The left hip drive of an exoskeleton needs a guard against fingers and clothing. Five a year. Positions are from the hip axis; heights are outward from the flat tray that the guard stands on.

- Inside: a motor 52 mm across, axis 60 mm below, 85 mm high; an angle sensor on the hip axis, 64 mm high; a 76 × 72 mm circuit board centred 146 mm below. On the hip axis a 100 mm gear runs between two plates 19 mm apart, which a block joins at the bottom only; the outer plate ends at 29 mm height and has 26 mm windows.
- Behind swings a strut, hung 124 mm back and 12 mm up, centred at 13.5 mm height. From there down it swings between 11° forward and 16° back. Its head is 52 mm thick and its tube, which starts 60 mm below the pivot, 30 mm. In front of the tube a 40 mm motor hangs from the head. Keep 5 mm from the head and 25 mm from the tube.
- Fixing holes, reached from the leg side, as (back, up): (−50, −124), (−22, −188) and (26, −188) on the tray; (−49, 35) on a plate 4 mm higher.
- Four sensor leads leave at the bottom; the guard must come off without unplugging them. The 8.5 mm main cable leaves through the top end, 53 mm back and 35 mm high, and the strut motor's lead at the back.
- Height limit 110 mm. The motor needs air.

A closed, curved shell at five a year rules out a mould, so it is sintered from PA12 with a 2 mm wall.

The shell is about 260 mm long and 91 mm high beside the motor, which leaves 4 mm above the motor's middle and just under 2 mm at its lower edge. The front slopes, since only the motor needs the full height.

From 42 mm behind the axis the side and both ends are cut away, up to 45 mm height at the strut's head and 54 mm along its tube. The head reaches 39.5 mm, the strut's motor 33.5 mm and the tube 28.5 mm, so 5.5 mm stay free at the head, at least 11.5 mm at the motor and 25.5 mm along the tube. The edge rises between 30 and 55 mm below the hip axis, because with the knee straight the tube's top lies about 45 mm below it: a rise from 45 to 70 mm would leave only 22 mm there, 3 mm too few. At the lower end the notch goes through the roof, because a sloping cut there would leave a feather edge.

The cut also lets fingers in to the gear, between its plates and through the outer plate's windows, so the cover alone does not guard the drive. The block's designer is asked to close the gap between the plates behind the gear, from the block up to the gear's top, with an arc 19 mm wide, 3 mm thick and 51 mm in inside radius, made in one piece with the block and glued to the plate on the leg side. The arc reaches 54 mm above the axis, which leaves 1.7 mm to the cover's top end. The outer plate's designer is asked to leave out the windows. The drive must not run before both are in place.

Four 9 mm bosses run up to the roof and take tapping screws from the leg side; one starts 4 mm higher, on the plate. An 84 × 6 mm slot lets warm air out. The 38 × 18 mm notch for the leads is open to the rim, so the cover lifts off over them. Raised seams, 4 mm wide, run along and across the shell.

The model, in build123d:

```python
"""Left hip cover. From the hip axis X (u) points backward and Y (v) up the thigh; Z is the height above the tray."""

import math
from bisect import bisect
from functools import cache
from itertools import accumulate
from build123d import *

LEG_W = 120  # middle plane to the middle of a leg
TAPPING_PILOT = 2.3
BAR_T = 5
KNEE_HALF = 62  # middle of the leg to the bars
BAR_W = LEG_W + KNEE_HALF
BAR_FACE = BAR_W + BAR_T
PLATE_T = 6
GAP_W = BAR_FACE + PLATE_T
TRAY_T = 2
COVER_W, COVER_WALL = BAR_FACE + TRAY_T, 2
COVER_SCREWS, COVER_LUG, BOSS_D = [(-50, -124), (-22, -188), (26, -188)], (-49, 35), 9
COVER_ROWS = [(-58, -68, 70, 74), (0, -73, 84, 87), (60, -71, 94, 91), (120, -63, 90, 82), (165, -57, 77, 70), (201, -50, 64, 58)]
COVER_ENDS = dict(start=(24, "flat"), end=(18, "flat"))
FACET = [(-26, 92), (-76, 50)]  # the sloping front face, as (u, height)
SEAM_U, SEAM_B, SEAM_H, WELTS = 24, 4, 1.2, (30, -178)  # raised seams: one along the cover, and one round each end
VENT, VENT_TAB = (68, -94, 84, 6), (12, 8, -80)  # slit in a second seam: u, v, length, width; the tab beside it: long, wide, v
STRUT_NOTCH = (42, [(120, 45), (-30, 45), (-55, 54), (-220, 54)])  # from this u back, as (v, height): clears the strut's head, and its tube by 25
SENSOR_NOTCH = (38, 18)


def drilled(points, d, depth=40, plane=Plane.XY):
    """Holes of one size, square to a plane and to this depth on both sides of it."""
    with Locations(plane), Locations(*points):
        Cylinder(d / 2, 2 * depth, mode=Mode.SUBTRACT)


def across(y):
    """The plane at this y that looks along +Y; its points are (x, -z)."""
    return Plane((0, y, 0), x_dir=(1, 0, 0), z_dir=(0, 1, 0))


ABOVE = (Align.CENTER, Align.CENTER, Align.MIN)


def dome_section(x, y0, y1, z0, z1, n):
    """An arch on a flat base, across X; n = 2 is an ellipse, 6 nearly square."""
    y, half = (y0 + y1) / 2, (y1 - y0) / 2
    turns = [k * math.pi / 400 for k in range(401)]
    fine = [Vector(x, y + half * math.copysign(abs(math.cos(t)) ** (2 / n), math.cos(t)), z0 + (z1 - z0) * (abs(math.sin(t)) ** (2 / n) if 0 < k < 400 else 0)) for k, t in enumerate(turns)]
    run = [0, *accumulate((b - a).length for a, b in zip(fine, fine[1:]))]
    spots = [(bisect(run, s := run[-1] * k / 12) - 1, s) for k in range(1, 12)]
    points = [fine[0], *(fine[i] + (fine[i + 1] - fine[i]) * ((s - run[i]) / (run[i + 1] - run[i])) for i, s in spots), fine[-1]]
    ways = [Vector(0, 0, way * run[-1] / 12) for way in (1, -1)]
    return Wire([Edge.make_spline(points, ways, parameters=list(range(13)), scale=False), Edge.make_line(fine[-1], fine[0])])


def closed_end(row, depth, how):
    """Rows that close an end: "flat" with a round edge, "round" in plan, or a "dome"."""
    x, y0, y1, high = row
    y, out = (y0 + y1) / 2, []
    for f in (0.15, 0.3, 0.4, 0.5, 0.6, 0.7, 0.8, 0.87, 0.93, 0.97, 0.99, 1):
        wide, tall = {"flat": (1, 1), "round": (f, 0.75 + 0.25 * f), "dome": (f, 0.55 + 0.45 * f)}[how]
        edge = abs(depth) * (1 - f) * (how == "flat")
        out.append((x + depth * (1 - math.sqrt(1 - f * f)), y + (y0 - y) * wide + edge, y + (y1 - y) * wide - edge, high * tall - edge))
    return out


def evened(rows, count=44):
    """Rows at even steps, on curves that pass through the given ones and never overshoot them."""
    gaps = [math.hypot(b[0] - a[0], max(abs(v - u) for u, v in zip(a[1:], b[1:]))) for a, b in zip(rows, rows[1:])]
    rates = [[(v - u) / h for u, v in zip(a, b)] for a, b, h in zip(rows, rows[1:], gaps)]
    slopes = [rates[0], *([2 * p * q / (p + q) if p * q > 0 else 0 for p, q in zip(a, b)] for a, b in zip(rates, rates[1:])), rates[-1]]
    out = []
    for i in range(count):
        s, k = i * sum(gaps) / (count - 1), 0
        while k < len(gaps) - 1 and s > gaps[k]:
            s, k = s - gaps[k], k + 1
        t, h = s / gaps[k], gaps[k]
        out.append([(1 + 2 * t) * (1 - t) ** 2 * a + t * (1 - t) ** 2 * h * p + t * t * (3 - 2 * t) * b + t * t * (t - 1) * h * q for a, b, p, q in zip(rows[k], rows[k + 1], slopes[k], slopes[k + 1])])
    return out


def body(rows, n, start, end, wall=0, base=0, at=Plane.XY):
    """A smooth solid along X through rows (x, y0, y1, height) that stands on z = base; with wall, the room inside it."""
    rows = [(x + wall * ((k == 0) - (k == len(rows) - 1)), y0 + wall, y1 - wall, high - wall) for k, (x, y0, y1, high) in enumerate(rows)]
    rows = closed_end(rows[0], start[0] - wall, start[1]) + rows[1:-1] + closed_end(rows[-1], wall - end[0], end[1])[::-1]
    return Solid.make_loft([at * dome_section(x, y0, y1, base, high, n) for x, y0, y1, high in evened(rows)])


def cover_body(wall=0, base=0):
    with BuildPart() as solid:
        add(body(COVER_ROWS, 5.5, wall=wall, base=base, at=Plane((0, 0, 0), x_dir=(0, -1, 0), z_dir=(0, 0, 1)), **COVER_ENDS))
        (u0, z0), (u1, z1) = FACET
        outward = Vector(z1 - z0, 0, u0 - u1).normalized()
        split(bisect_by=Plane(Vector(u0, 0, z0) - outward * wall, z_dir=outward), keep=Keep.BOTTOM)
    return solid.part


@cache
def make_left_hip_cover():
    skin, room = cover_body(), cover_body(COVER_WALL, base=-1)
    with BuildPart() as seam:
        with BuildSketch():
            with Locations((SEAM_U, 0)):
                Rectangle(SEAM_B, 500)
            with Locations(*((0, v) for v in WELTS)):
                Rectangle(300, SEAM_B)
            with Locations(VENT[:2]):
                Rectangle(SEAM_B, WELTS[0] - VENT[1], align=(Align.CENTER, Align.MIN))
                SlotOverall(VENT[2] + 2 * SEAM_B, VENT[3] + 2 * SEAM_B, rotation=90)
            with Locations((VENT[0] + VENT_TAB[0] / 2 + VENT[3] / 2, VENT_TAB[2])):
                RectangleRounded(*VENT_TAB[:2], 2)
        extrude(amount=150)
        add(cover_body(-SEAM_H, base=1), mode=Mode.INTERSECT)
    with BuildPart() as bosses:
        for (u, v), foot in [*((p, 0) for p in COVER_SCREWS), (COVER_LUG, GAP_W - COVER_W)]:
            with Locations((u, v, foot)):
                Cylinder(BOSS_D / 2, 100, align=ABOVE)
        add(cover_body(COVER_WALL / 2, base=-2), mode=Mode.INTERSECT)
    with BuildPart() as cover:
        add(skin)
        add(seam.part)
        add(room, mode=Mode.SUBTRACT)
        add(bosses.part)
        drilled(COVER_SCREWS, TAPPING_PILOT, 12.5)
        drilled([COVER_LUG], TAPPING_PILOT, 11, Plane.XY.offset(GAP_W - COVER_W))
        notch_u, notch_top = STRUT_NOTCH
        with BuildSketch(Plane.YZ.offset(notch_u)):
            Polygon(*notch_top, (notch_top[-1][0], -10), (notch_top[0][0], -10), align=None)
            with Locations((WELTS[1] - SEAM_B / 2, 0)):  # past the lower seam the notch goes through the top, so that no feather edge is left
                Rectangle(30, 100, align=(Align.MAX, Align.MIN))
        extrude(amount=100, mode=Mode.SUBTRACT)
        with BuildSketch(Plane.XY.offset(notch_top[-1][1])):
            with Locations(VENT[:2]):
                SlotOverall(*VENT[2:], rotation=90)
        extrude(amount=60, mode=Mode.SUBTRACT)
        with BuildSketch(across(-COVER_ROWS[-1][0])):
            RectangleRounded(SENSOR_NOTCH[0], 2 * SENSOR_NOTCH[1], 6)
        extrude(amount=7, both=True, mode=Mode.SUBTRACT)
    return cover.part


result = make_left_hip_cover()
```
